- Side wall of a small desk drawer, left or right. There are 24 in each desk, so 2,880 a year.
- The drawer slides on this wall's lower edge, in a bay 58 mm high.
- The front and back of the drawer stand 271 mm apart. Each has a rebate at its end that takes 8 mm of this wall's length and 8 mm of its thickness.
- The floor of the drawer is a 4 mm panel with its underside 5 mm above the lower edge. It reaches 3.5 mm past this wall's inner face.
- Contents: 20 N.
- Rooms at 35 to 60% relative humidity.

With 2,880 a year, one piece should fit everywhere. The wall is therefore the same from end to end, and turned round it serves the opposite side.

It is pine, 8 mm thick to fill the rebates, and 287 mm long: the 271 mm between front and back plus 8 mm at each end. The grain runs lengthwise, so the length stays constant. The 56.5 mm height leaves 1.5 mm in the bay, against about 0.6 mm of swelling.

The only cut is a groove 4.2 mm wide and 4 mm deep along the inner face. It leaves 4 mm of wood behind it and 4.9 mm below it to carry the floor. It can run out at both ends, because the rebates cover them.

The whole 8 mm of the lower edge bears on the shelf. The piece is varnished.

The part in OpenSCAD (millimetres):

```openscad
// Small side.

$fn = 96;

FIT = 0.2;  // a housing is so much wider than its board
BOARD = 20;
THIN_PLY = 4;
DRAWER_D = 415;
DESK_D = DRAWER_D - BOARD;
GALLERY = 80;
GALLERY_END = DESK_D - 14;
ROW = 58;
SMALL_H = ROW - 1.5;
SMALL_FRONT = 18;
SMALL_BACK = 12;
SMALL_WALL = 8;
SMALL_REBATE = 8;
SMALL_GROOVE = 4;
SMALL_GROOVE_Z = 5;
SMALL_D = GALLERY_END - GALLERY;
eps = 0.01;

function span(width, middle = 0) = [middle - width / 2, middle + width / 2];

// A box between three pairs of coordinates.
module block(x, y, z) {
    translate([x[0], y[0], z[0]])
        cube([x[1] - x[0], y[1] - y[0], z[1] - z[0]]);
}

SMALL_BOTTOM_GROOVE = span(THIN_PLY + FIT, SMALL_GROOVE_Z + THIN_PLY / 2);

length = SMALL_D - SMALL_FRONT - SMALL_BACK + 2 * SMALL_REBATE;

module side() {
    difference() {
        block([0, SMALL_WALL], span(length), [0, SMALL_H]);
        block([-eps, SMALL_GROOVE], span(length + 2 * eps), SMALL_BOTTOM_GROOVE);
    }
}

side();
```
